The drone's battery slides in from the rear, by hand and often in a hurry. Design the tray that carries it.

Datum: the underside of the frame's lower plate, on the body's centre, y aft. The pack is 65 wide, 130 long and 40 mm high, 470 g. Its front face is at y = -48 and its bottom 20.5 mm below the datum, standing up through an opening in the plate. Allow for 1 mm rubber under it and ahead of it. Four 6 mm posts with M3 threads hang from the plate at x = ±39.5, y = ±24, and can clamp the tray against it.

Leg sockets begin at x = ±43.8, and the computer's top is 25 mm below the datum. Aft of y = 58 there is no plate. A 12 mm strap comes from the two rear posts, outside the tray, and closes across the pack's tail.

A hard landing is three times gravity. 300 a year.

The load is only 0.47 x 9.81 x 3 = 14 N, so the tray can be thin. One 1.5 mm sheet of 5052, which bends without cracking, gives floor, walls, flanges and stop with no tooling.

The walls stand 66.5 mm apart inside, 0.75 mm clear of the pack on each side. The floor's underside is 23 mm below the plate, leaving 2 mm over the computer. Flanges out to 43.2 mm lie between plate and posts, so the post screws hold the tray as well. They run only 58 mm along; beyond them the walls drop to 19 mm.

A lip 36 mm wide and 11 mm high stops the pack in front. At the rear the walls flare out by 25 degrees to lead it in, past the plate's end. A slot in each flare guides the strap; the posts take its pull.

Three windows in the floor and three slots in each wall save weight.

CAD program (CadQuery, mm):

```python
"""Battery cage. Bent tray that the battery slides into from the rear; z = 0 is its underside."""

import math
import cadquery as cq

CLEAR = {1.6: 1.8, 2: 2.2, 2.2: 2.5, 2.5: 2.9, 3: 3.4}  # clearance holes
ARM_Z = 156
LOWER_PLATE = 3
CLAMP_H = 14  # arm axis to each plate
LOW_Z = ARM_Z - CLAMP_H
BELLY_Z = LOW_Z - LOWER_PLATE
CORNER_R = 2  # of the flares' rear corners
BATTERY = (65, 130, 40)
BATTERY_Y, PAD_T = -48, 1  # its front face
SHEET, BEND_R = 1.5, 1.5
CAGE_Z, CAGE_W, CAGE_FLANGE, CAGE_FLANGE_L = 116, 69.5, 43.2, 58
CAGE_SIDE, CAGE_SIDE_H, CAGE_LIP = (-42, 64), 19, (36, 11)
CAGE_FRONT = BATTERY_Y - PAD_T
FLARE_Y, FLARE_L, FLARE_ANGLE, FLARE_Z, FLARE_FROM = 68.5, 12.5, 25, (4, 25), 60  # the walls open out at the mouth
STRAP_W = 12
STRAP_SLOT = (65.5, 5.5)
STRAP_SLOT_R = 1
HANGER = (39.5, 24)

CAGE_H = BELLY_Z - CAGE_Z
CAGE_END = BATTERY_Y + BATTERY[1]
CAGE_FLAT = CAGE_W / 2 - SHEET - BEND_R  # half of the floor between the bends
CAGE_WINDOWS, CAGE_WINDOW_W = [(-20, 27), (14.5, 32), (51, 31)], 44  # place and length of each
CAGE_SLOTS, CAGE_SLOT, CAGE_SLOT_Z = (-24, 11, 46), (30, 10), 10.5
FLARE_SIN, FLARE_COS = math.sin(math.radians(FLARE_ANGLE)), math.cos(math.radians(FLARE_ANGLE))
FLARE = cq.Plane(
    origin=((CAGE_W - SHEET) / 2, FLARE_Y, 0),
    xDir=(FLARE_SIN, FLARE_COS, 0),
    normal=(FLARE_COS, -FLARE_SIN, 0),
)  # x runs along the right flare's middle, y up, z out of the bay
STRAP_Z = sum(FLARE_Z) / 2


def on_flare(along, inward):
    point = FLARE.toWorldCoords((along, 0, -inward))
    return point.x, point.y


def rounded_block(plane, center, width, height, depth, radius):
    """A block centred on the plane, with its corners rounded as seen along the normal."""
    return (
        cq.Workplane(plane)
        .center(*center)
        .box(width, height, depth)
        .edges(cq.selectors.ParallelDirSelector(plane.zDir))
        .fillet(radius)
    )


def cage_flare():
    """The right wall's rear end, which leads the battery in and guides the strap."""
    half, mitre = SHEET / 2, SHEET / 2 * math.tan(math.radians(FLARE_ANGLE / 2))
    outer, inner = on_flare(mitre, -half), on_flare(-mitre, half)
    flare = (
        cq.Workplane("XY", origin=(0, 0, FLARE_Z[0]))
        .polyline([
            (CAGE_W / 2, FLARE_FROM),
            outer,
            on_flare(FLARE_L, -half),
            on_flare(FLARE_L, half),
            inner,
            (CAGE_W / 2 - SHEET, FLARE_FROM),
        ])
        .close()
        .extrude(FLARE_Z[1] - FLARE_Z[0])
    )
    for corner, radius in ((outer, BEND_R), (inner, BEND_R + SHEET)):
        flare = flare.edges("|Z").edges(cq.selectors.NearestToPointSelector((*corner, STRAP_Z))).fillet(radius)
    flare = (
        flare.edges()
        .filter(lambda e: abs(e.Length() - SHEET) < 0.01 and e.Center().y > FLARE_Y)
        .fillet(CORNER_R)
    )
    wall_l, flare_l = FLARE_Y - STRAP_SLOT[0] + 2, STRAP_SLOT[1] + 1
    wall_plane = cq.Plane(origin=(CAGE_W / 2, 0, 0), xDir=(0, 1, 0), normal=(1, 0, 0))
    return flare.cut(
        rounded_block(wall_plane, (STRAP_SLOT[0] + wall_l / 2, STRAP_Z), wall_l, STRAP_W + 1, 4 * SHEET, STRAP_SLOT_R)
    ).cut(
        rounded_block(FLARE, (STRAP_SLOT[1] - flare_l / 2, STRAP_Z), flare_l, STRAP_W + 1, 2 * SHEET, STRAP_SLOT_R)
    )


# right half of the bent floor, wall and flange
wall, bend = CAGE_W / 2, BEND_R + SHEET
side = (
    cq.Workplane("XZ", origin=(0, CAGE_SIDE[0], 0))
    .moveTo(0, 0)
    .lineTo(CAGE_FLAT, 0)
    .tangentArcPoint((wall, bend), relative=False)
    .lineTo(wall, CAGE_H - bend)
    .tangentArcPoint((wall + BEND_R, CAGE_H - SHEET), relative=False)
    .lineTo(CAGE_FLANGE, CAGE_H - SHEET)
    .lineTo(CAGE_FLANGE, CAGE_H)
    .lineTo(wall + BEND_R, CAGE_H)
    .tangentArcPoint((wall - SHEET, CAGE_H - bend), relative=False)
    .lineTo(wall - SHEET, bend)
    .tangentArcPoint((CAGE_FLAT, SHEET), relative=False)
    .lineTo(0, SHEET)
    .close()
    .extrude(CAGE_SIDE[0] - CAGE_SIDE[1])
)
# the flange is left only in the middle
side = side.cut(
    cq.Workplane("XY", origin=(0, 0, CAGE_SIDE_H))
    .rarray(1, CAGE_FLANGE_L + 100, 1, 2)
    .box(100, 100, 20, centered=(True, True, False))
)
cage = side.union(cage_flare()).mirror("YZ", union=True)

# front lip
lip = (
    cq.Workplane("YZ", origin=(-CAGE_LIP[0] / 2, 0, 0))
    .moveTo(CAGE_SIDE[0] + 5, 0)
    .lineTo(CAGE_FRONT + BEND_R, 0)
    .tangentArcPoint((CAGE_FRONT - SHEET, bend), relative=False)
    .lineTo(CAGE_FRONT - SHEET, CAGE_LIP[1])
    .lineTo(CAGE_FRONT, CAGE_LIP[1])
    .lineTo(CAGE_FRONT, bend)
    .tangentArcPoint((CAGE_FRONT + BEND_R, SHEET), relative=False)
    .lineTo(CAGE_SIDE[0] + 5, SHEET)
    .close()
    .extrude(CAGE_LIP[0])
)
tongue = (
    cq.Workplane("XY", origin=(0, CAGE_SIDE[1] - 5, 0))
    .box(2 * CAGE_FLAT - 4, CAGE_END - CAGE_SIDE[1] + 5, SHEET, centered=(True, False, False))
    .edges("|Z and >Y")
    .fillet(3)
)
cage = cage.union(lip).union(tongue)

for y, length in CAGE_WINDOWS:
    cage = cage.cut(rounded_block(cq.Plane.XY(), (0, y), CAGE_WINDOW_W, length, 2 * SHEET, 3))

cage = cage.cut(
    cq.Workplane("YZ", origin=(-CAGE_W, 0, 0))
    .pushPoints([(y, CAGE_SLOT_Z) for y in CAGE_SLOTS])
    .slot2D(*CAGE_SLOT)
    .extrude(2 * CAGE_W)
)
cage = cage.cut(
    cq.Workplane("XY")
    .rarray(2 * HANGER[0], 2 * HANGER[1], 2, 2)
    .circle(CLEAR[3] / 2)
    .extrude(CAGE_H + 1)
)

result = cage
```
